- Holds two cable sockets beside a motor's encoder, so that their plugs can be pushed in from the rear.
- Datum: mounting pad z = 0, rear towards +z; x is the distance from the motor's axis.
- Pad: two M3 threads at x = 32.5, y = ±4.5.
- Sockets snap on the side away from the axis, in 2.5 mm holes through 1.2 mm sheet. Four-way: y = -9 and 7, z = 26. Two-way: y = 12.7, z = 26.5 and 34.
- Encoder: 50 mm across, on the axis, from z = 7.3 to 37.3. The surrounding housing has a radius of 37.2 mm.
- Hand force on a plug: about 50 N along z, 4 mm off the sheet's middle.
- Up to about 115 °C, dry.
- 5,000 needed yearly.

The sockets' pegs ask for 1.2 mm sheet, and the two mounting planes are square to each other, so this is one blank with one bend. Galvanised DX51D needs no further finish in a dry housing.

The leg stands at x = 26.2 to 27.4. That clears the encoder by 1.2 mm and leaves the rest of the space out to the housing for the sockets. It rises to z = 38, level with the encoder's rear end, where a hand can reach the plugs.

The foot is 16 mm wide and turns outward under the sockets, with 3.4 mm holes for the two screws. Above z = 12 the leg widens to 28.3 mm to take both sockets side by side; the bend itself stays as narrow as the foot. A 50 N push bends that neck by 200 Nmm, about 52 MPa on 16 x 1.2 mm, well within mild steel. Outer corners are R1.5 so that they don't cut the leads.

The part in build123d (millimetres):

```python
"""Plug bracket. z = 0 is the underside of the foot."""

from build123d import *

CLEAR = {3: 3.4, 4: 4.5}  # clearance holes
BRACKET_IN = 26.2
BRACKET_T = 1.2
BRACKET_R = 1
BRACKET_CORNER_R = 1.5
BRACKET_OUT = BRACKET_IN + BRACKET_T
FOOT_W, FOOT_TIP, FOOT_SCREW_X, FOOT_SCREW_Y = 16, 36, 32.5, 4.5
LEG_H, LEG_NECK, LEG_SIDES = 38, 12, (-12.5, 15.8)
PEG_D = 2.5
PHASE_SOCKET = dict(ways=4, pitch=5, way=2.4, plug=(19, 5, 16), length=16, y=-1, pegs=[(-8, -12), (8, -12)])
SENSOR_SOCKET = dict(ways=2, pitch=1.5, way=1.1, plug=(3.8, 2.6, 12), length=14, y=12.7, pegs=[(0, -11.5), (0, -4)])
FOOT_HOLES = [(FOOT_SCREW_X, -FOOT_SCREW_Y), (FOOT_SCREW_X, FOOT_SCREW_Y)]
PEG_HOLES = [(socket["y"] + y, LEG_H + z) for socket in (PHASE_SOCKET, SENSOR_SOCKET) for y, z in socket["pegs"]]


def outline(corners, plane=Plane.XY):
    """A closed sketch through corners (u, v) or (u, v, radius)."""
    with BuildSketch(plane) as shape:
        Polygon(*[c[:2] for c in corners], align=None)
        for c in corners:
            if len(c) > 2:
                fillet(shape.vertices().sort_by_distance((c[0], c[1], 0))[0], c[2])
    return shape.sketch


def half_section(*corners):
    """The sketch of the bracket's side profile, through (x, z) or (x, z, radius)."""
    return outline(corners, Plane.XZ)


def leg_corners():
    """The bracket's leg as (y, z), from its neck round to its neck."""
    low, high = LEG_SIDES
    return [(FOOT_W / 2, LEG_NECK), (high, LEG_NECK + high - FOOT_W / 2), (high, LEG_H), (low, LEG_H), (low, LEG_NECK - low - FOOT_W / 2), (-FOOT_W / 2, LEG_NECK)]


with BuildPart() as bracket:
    extrude(half_section((FOOT_TIP, 0), (FOOT_TIP, BRACKET_T), (BRACKET_OUT, BRACKET_T, BRACKET_R), (BRACKET_OUT, LEG_NECK), (BRACKET_IN, LEG_NECK),
                         (BRACKET_IN, 0, BRACKET_R + BRACKET_T)), amount=FOOT_W / 2, both=True)
    fillet(bracket.edges().filter_by(Axis.Z).group_by(Axis.X)[-1], BRACKET_CORNER_R)
    extrude(outline([(FOOT_W / 2, LEG_NECK / 2), *[(*c, BRACKET_CORNER_R) for c in leg_corners()], (-FOOT_W / 2, LEG_NECK / 2)], Plane.YZ.offset(BRACKET_IN)),
            amount=BRACKET_T, dir=(1, 0, 0))
    with Locations(*FOOT_HOLES):
        Hole(CLEAR[3] / 2)
    with BuildSketch(Plane.YZ.offset(BRACKET_IN)):
        with Locations(*PEG_HOLES):
            Circle(PEG_D / 2)
    extrude(amount=BRACKET_T, mode=Mode.SUBTRACT)

result = bracket.part
```
